In each lower corner of a switchgear case, one piece has to join three 3 mm sheets: the side wall, the floor, and a leg's flange under the floor. Measure from the inside corner: x forward from the back wall, y inward from the side wall, z up from the floor.

- Side wall: 9 mm holes at x 38 and 95.5, z 12.5.
- Floor and flange: 6.6 mm holes at x 20.5 and 85, y 6.
- Room: an 8 mm plate lies on the back wall. A 23 mm bolt washer on it is centred at y 33, z 14. The case ends at x 105.

Racking pushes the breaker's contacts with 1,200 N, 224 mm above the floor. Each side takes half, so 600 N × 0.224 m = 134 N m tries to lift the case's rear. The air is dry, up to 40 °C. We need 3,000 a year, for left and right corners alike.

The sheets need deep threads in two directions, which 3 mm metal can't give. A sawn bar of S235, 25 high, 20 wide and 95 long, has them in one piece: two M8 across for the side wall and two M6 upright for floor and leg. It is drilled, tapped, tumbled and zinc-plated.

The lifting moment puts 134 N m / 64.5 mm = 2.1 kN on one M6 screw, about 100 MPa in its thread.

The bar starts at x 9, 1 mm in front of the plate on the back wall. Its width of 20 stays 1.5 mm clear of the bolt's washer, whose edge is at y 21.5. Where an M8 and an M6 hole pass closest, 3.5 mm of steel is left between them.

All holes run right through, and the M8 holes lie at mid-height. Turned over, the same bar fits the other corner.

CAD program (CadQuery, mm):

```python
"""Sill. The back wall's inside is at x = 147, the side wall's at y = 0; z = 0 is the bar's mid-height, 12.5 above the floor."""

import cadquery as cq

SHEET = 3
CASE_HALF = 255
CASE_BOTTOM = 152
FLOOR_TOP = CASE_BOTTOM + SHEET
SILL_X, SILL_WIDE, SILL_HIGH = (156, 251), 20, 25
SILL_SCREWS = [(x, FLOOR_TOP + SILL_HIGH / 2) for x in (185, 242.5)]
SILL_BOLT_X, SILL_BOLT_Y = (167.5, 232), 246

# bar in the case's lower corner that joins side, floor and leg
sill = (
    cq.Workplane("XY", origin=(SILL_X[0], 0, 0))
    .box(SILL_X[1] - SILL_X[0], SILL_WIDE, SILL_HIGH, centered=(False, False, True))
    .copyWorkplane(cq.Workplane("XZ"))
    .pushPoints([(x, 0) for x, _ in SILL_SCREWS])
    .hole(8)
    .copyWorkplane(cq.Workplane("XY", origin=(0, 0, SILL_HIGH / 2)))
    .pushPoints([(x, CASE_HALF - SHEET - SILL_BOLT_Y) for x in SILL_BOLT_X])
    .hole(6)
)

result = sill
```
